- Job: stands between a robot's base plate and the bench, gives the drive belt room, and carries an electronics box behind.
- Datum: turning axis, x rearward, heights from the plate's underside.
- The plate is rounded at radius 74.5 about x = -7.5 and narrows to 92 wide at x = 164.8. Its M4 screws come down at (-7.5, ±69) and (110.5, ±47).
- Belt: radius 49.3 about the axis, 12.9 about x = 128.2. Pulleys hang down 14 mm.
- M6 bench bolts: (-48.5, ±49), (53, ±49.5).
- Box: 80 x 165, centred at x = 205, lower edge 9.5 below the plate. M3 screws enter it from below at x = 205 ±32, y = ±74.5.
- Circuit board inside: M3 at x = 205 ±26.5, y = 0 and ±61.5.
- 32 N m of tilt goes through to the bench. 150 needed yearly.

One piece does both jobs, so plate and box stay in line without a joint between them. It is milled from 6061-T6 plate.

The front is 19 mm high: 14 for the hanging pulleys and 5 clear of the bench. Behind x = 164.8 it drops to 9.5, the level of the box's lower edge, and becomes the box's floor.

The belt's room is cut right through, leaving a wall 10.5 thick round the nose for the plate's M4 threads. The bench bolts would break into that room, so bosses of 8 mm radius are left round them, joined to the wall. They carry the clamping force straight down, and the nearest still clears the belt by about 5.

The board's M3 threads are blind in the floor. The box's screws are countersunk from below, so the tray sits flat on the bench. A 10 mm fillet on each side leads from the narrow front into the wide floor.

The part in FreeCAD (millimetres):

```python
"""Base tray. The spacer round the J1 belt, in one with the floor of the box.

Here z = 0 is the bench, z points up, and the plate's underside is at z = 19.
"""

import FreeCAD as App
import Part
from FreeCAD import Vector
from math import acos, atan2, cos, degrees, dist, radians, sin, tan

PITCH = {2: 0.4, 3: 0.5, 4: 0.7, 5: 0.8, 6: 1, 8: 1.25}  # ISO 261 coarse
TAP_DRILL = {2: 1.6, 3: 2.5, 4: 3.3, 5: 4.2, 6: 5, 8: 6.8}
CLEARANCE = {2: 2.4, 3: 3.4, 4: 4.5, 6: 6.6}  # ISO 273 medium
SUNK_HEAD = 2.24  # ISO 10642, in thread diameters
DRILL_POINT = 140
SPACER_HEIGHT = 19
TRAY_HEIGHT = 9.5
NOSE_X, NOSE_R, TAIL_HALF, WAIST_HALF, SPACER_WALL = -7.5, 74.5, 46, 51.5, 10.5
BOX_X = 205
BOX_DEPTH = 80
BOX_HALF = 82.5
BOX_FRONT = BOX_X - BOX_DEPTH / 2
BOX_CORNER = 8
PLATE_END = BOX_FRONT - 0.2
BENCH_HOLES = [(x, s * y) for x, y in ((-48.5, 49), (53, 49.5)) for s in (1, -1)]
PLATE_SCREWS = [(x, s * y) for x, y in ((NOSE_X, 69), (110.5, 47)) for s in (1, -1)]
BOX_SCREWS = [(BOX_X + x, y) for x in (-32, 32) for y in (-74.5, 74.5)]
BOARD_SCREWS = [(x, y) for x in (-26.5, 26.5) for y in (-61.5, 0, 61.5)]


def polar(radius, angle):
    return radius * cos(radians(angle)), radius * sin(radians(angle))


def above(points, z):
    """Holes or screws that enter from above at height z."""
    return [App.Placement(Vector(x, y, z), App.Rotation()) for x, y in points]


def below(points, z):
    return [App.Placement(Vector(x, y, z), App.Rotation(Vector(1, 0, 0), 180)) for x, y in points]


def shifted(points, x, y=0):
    return [(x + a, y + b) for a, b in points]


def wrap(*wheels):
    """The outline drawn taut round circles (x, y, r), taken counter-clockwise."""
    pairs = list(zip(wheels, wheels[1:] + wheels[:1]))
    normals = [degrees(atan2(b[1] - a[1], b[0] - a[0]) - acos((a[2] - b[2]) / dist(a[:2], b[:2]))) for a, b in pairs]

    def rim(wheel, angle):
        return Vector(*wheel[:2]) + Vector(*polar(wheel[2], angle))

    edges = []
    for k, (a, b) in enumerate(pairs):
        if a[2]:
            middle = normals[k - 1] + (normals[k] - normals[k - 1]) % 360 / 2
            edges.append(Part.Arc(rim(a, normals[k - 1]), rim(a, middle), rim(a, normals[k])).toShape())
        edges.append(Part.makeLine(rim(a, normals[k]), rim(b, normals[k])))
    return Part.Face(Part.Wire(edges))


def drilled(places, *steps):
    """Stepped holes (diameter, depth), ... to cut at the places."""
    points = [(0, 0), *[(d / 2, -depth) for d, depth in steps]]
    points += [(0, points[-1][1])] if points[-1][0] else []
    section = Part.Face(Part.makePolygon([Vector(r, 0, z) for r, z in points + points[:1]]))
    hole = section.revolve(Vector(0, 0, 0), Vector(0, 0, 1), 360)
    return [hole.transformed(place.toMatrix()) for place in places]


def plain(places, d, depth):
    return drilled(places, (d, 0), (d, depth))


def point_of(d):
    return d / 2 / tan(radians(DRILL_POINT / 2))


def tapped(places, d, engaged):
    """A blind thread for a screw that enters so far."""
    core, thread, hole = TAP_DRILL[d], engaged + 1.6 * PITCH[d], engaged + 3.2 * PITCH[d]
    return drilled(places, (d, 0), (d, thread), (core, thread), (core, hole), (0, hole + point_of(core)))


def countersunk(places, d, depth):
    return drilled(
        places, (SUNK_HEAD * d, 0), (CLEARANCE[d], (SUNK_HEAD * d - CLEARANCE[d]) / 2), (CLEARANCE[d], depth)
    )


def upright(shape):
    return [e for e in shape.Edges if e.BoundBox.ZLength > 1]


def gap(edge, point):
    """How far an upright edge stands from a point (x, y)."""
    return dist((edge.CenterOfMass.x, edge.CenterOfMass.y), point)


def near(edges, *points):
    return [min(edges, key=lambda e: gap(e, p)) for p in points]


def both(x, y):
    return (x, y), (x, -y)


def plate_outline():
    return wrap((NOSE_X, 0, NOSE_R), (PLATE_END, -TAIL_HALF, 0), (PLATE_END, TAIL_HALF, 0))


up = Vector(0, 0, SPACER_HEIGHT)

plate = plate_outline().extrude(up)
waist = Part.makeBox(BOX_FRONT, 2 * WAIST_HALF, SPACER_HEIGHT, Vector(0, -WAIST_HALF, 0))
box = Part.makeBox(BOX_DEPTH, 2 * BOX_HALF, SPACER_HEIGHT, Vector(BOX_FRONT, -BOX_HALF, 0))
box = box.makeFillet(BOX_CORNER, upright(box))
part = plate.multiFuse([waist, box]).removeSplitter()
part = part.makeFillet(10, near(upright(part), *both(BOX_FRONT, WAIST_HALF)))
part = part.makeFillet(150, near(upright(part), *both(133, WAIST_HALF)))
part = part.cut(
    Part.makeBox(2 * BOX_DEPTH, 3 * BOX_HALF, SPACER_HEIGHT, Vector(PLATE_END, -1.5 * BOX_HALF, TRAY_HEIGHT))
)

room = wrap((NOSE_X, 0, NOSE_R - SPACER_WALL), (148, -27, 8), (148, 27, 8)).extrude(up)
bosses = []
for x, y in BENCH_HOLES:
    boss = Part.makeCylinder(8, SPACER_HEIGHT)
    # the cylinder's seam faces outwards, into the wall
    boss.Placement = App.Placement(Vector(x, y, 0), App.Rotation(Vector(0, 0, 1), 90 if y > 0 else -90))
    bosses.append(boss)
room = room.cut(bosses)
room = room.makeFillet(7, [e for e in upright(room) if min(gap(e, p) for p in BENCH_HOLES) < 8.1])
part = part.cut(room)

holes = plain(above(BENCH_HOLES, SPACER_HEIGHT), CLEARANCE[6], SPACER_HEIGHT)
holes += tapped(above(PLATE_SCREWS, SPACER_HEIGHT), 4, 8)
holes += tapped(above(shifted(BOARD_SCREWS, BOX_X), TRAY_HEIGHT), 3, 5.4)
holes += countersunk(below(BOX_SCREWS, 0), 3, TRAY_HEIGHT)

result = part.cut(holes)
Part.show(result)
```
